When a spraying drone is folded for the truck, its tail arm needs a catch under the rear body. Take x and y from the aircraft's centre, y aft, and z up from the arm plane. The body's underside is at z = -26.5 and offers two M4 threads at (-113, 352) and (-93, 371). The folded arm is a 40 mm tube that passes through (-122, 433, -57), runs 24 degrees forward of athwart toward -x and drops at 23 degrees. It swings in from aft and must go in and out by hand, without rattling. The arm's 2 kg pulls it back out with about 10 N at this point; allow 40 N on rough roads. Two 6 mm rubber cords, 20 mm long, are available as grips. The part lives in dust and spray residue, and 60 are made a year.

The tube lies at a compound angle to the mounting face, so the shape has no common direction for milling or a simple mould. Printing it in PA12 costs nothing extra for that, and 60 a year would not pay for a tool.

A 12 mm thick foot takes both screws. From it a 14 mm wide arm runs aft to a 14 mm post, which drops to the back of a C-shaped jaw. The jaw is 20 mm wide and opens aft, the way the tube arrives, with flared lips to guide it.

The bore is 40.6 mm, so the tube clears the printed jaw itself by 0.3 mm on each side. The rubber does the holding: each cord is glued into a 6 mm hole that breaks into the mouth and leaves 35 mm between the two. The glue is needed, as the hole is open over nearly the cord's full width. The 40 mm tube needs 2.5 mm more on each side as it passes, then lies behind the cords. The rubber fills its hole and cannot give all of that, so the jaw springs open for the rest. Even if the jaw gave the whole 5 mm, some 55 N on each lip would do it: 55 N x 32 mm / 74 mm³ = 24 MPa in its 4.7 mm wall, half of what PA12 bears. Whether they hold 40 N is to be tested.

The model, in CadQuery:

```python
"""Tail clip."""

import math
import cadquery as cq

END_MOTOR, END_ARM = 975, 513
TUBE_D = 40
PIN_OFFSET = 17
CORE_Z = 25
PLATE_T = 1.5
CLIP_SCREWS, CLIP_FOOT = [(-113, 352), (-93, 371)], 12
CLIP_W = 20
CLIP_R = 25
CLIP_MOUTH = 40.6
CORD_D, CORDS, CLIP_AT = 6, [(-10, 20.5), (-10, -20.5)], 120
END_HINGE = END_MOTOR - END_ARM
HEADING, RISE, FOLD = 90, -25, 112


def clip_frame():
    """Where the folded arm lies in its clip."""
    hinge = (
        cq.Location((0, END_HINGE, 0))
        * cq.Location((0, 0, 0), (0, 0, 1), HEADING)
        * cq.Location((0, 0, 0), (1, 0, 0), RISE)
    )
    return (
        hinge
        * cq.Location((0, PIN_OFFSET, 0))
        * cq.Location((0, 0, 0), (0, 0, 1), FOLD)
        * cq.Location((CLIP_AT, -PIN_OFFSET, 0))
    )


def bar(start, end, width, z):
    """A round-ended bar between two points, hanging down from z."""
    middle, run = (start + end) / 2, end - start
    return (
        cq.Workplane("XY", origin=(middle.x, middle.y, z))
        .slot2D(run.Length + width, width, math.degrees(math.atan2(run.y, run.x)))
        .extrude(-CLIP_FOOT)
    )


def clip(body, frame):
    """A C round the frame's x, open toward its -y, with flared lips; the arm snaps past a rubber cord in each jaw."""
    plane = cq.Plane(frame * cq.Plane.named("YZ").location)
    jaws = cq.Workplane(plane).circle(CLIP_R).extrude(CLIP_W / 2, both=True)
    for s in (-1, 1):
        lip = (
            cq.Workplane(plane)
            .polyline([(5, s * 24.4), (-4, s * 27.5), (-20, s * 27.5), (-21, s * 24), (-13, s * CLIP_MOUTH / 2), (5, s * CLIP_MOUTH / 2)])
            .close()
            .extrude(CLIP_W / 2, both=True)
        )
        jaws = jaws.union(lip)
    mouth = (
        cq.Workplane(plane)
        .polyline([(-0.3, -CLIP_MOUTH / 2), (-13, -CLIP_MOUTH / 2), (-21, -24), (-40, 0), (-21, 24), (-13, CLIP_MOUTH / 2), (-0.3, CLIP_MOUTH / 2)])
        .close()
        .extrude(CLIP_W, both=True)
    )
    tube = (
        cq.Workplane(plane)
        .pushPoints([((TUBE_D - CLIP_MOUTH) / 2, 0)])
        .circle(CLIP_MOUTH / 2)
        .extrude(CLIP_W, both=True)
    )
    cords = cq.Workplane(plane).pushPoints(CORDS).circle(CORD_D / 2).extrude(CLIP_W, both=True)
    return body.union(jaws.cut(mouth)).cut(tube).cut(cords)


frame, top = clip_frame(), -CORE_Z - PLATE_T
back = cq.Vector(*(frame * cq.Location((0, CLIP_R + 2, 0))).toTuple()[0])
first, second = (cq.Vector(x, y, 0) for x, y in CLIP_SCREWS)
knee, foot = cq.Vector(back.x, back.y, 0), (first + second) / 2
low, high = back.z - 6, top - CLIP_FOOT

screws = cq.Workplane("XY", origin=(0, 0, top)).pushPoints(CLIP_SCREWS).circle(4.5 / 2).extrude(-CLIP_FOOT)
bracket = bar(first, second, 13, top).union(bar(foot, knee, 14, top)).cut(screws)
post = cq.Workplane("XY", origin=(knee.x, knee.y, low)).circle(14 / 2).extrude(high - low)

result = bracket.union(clip(post, frame), clean=False)
```
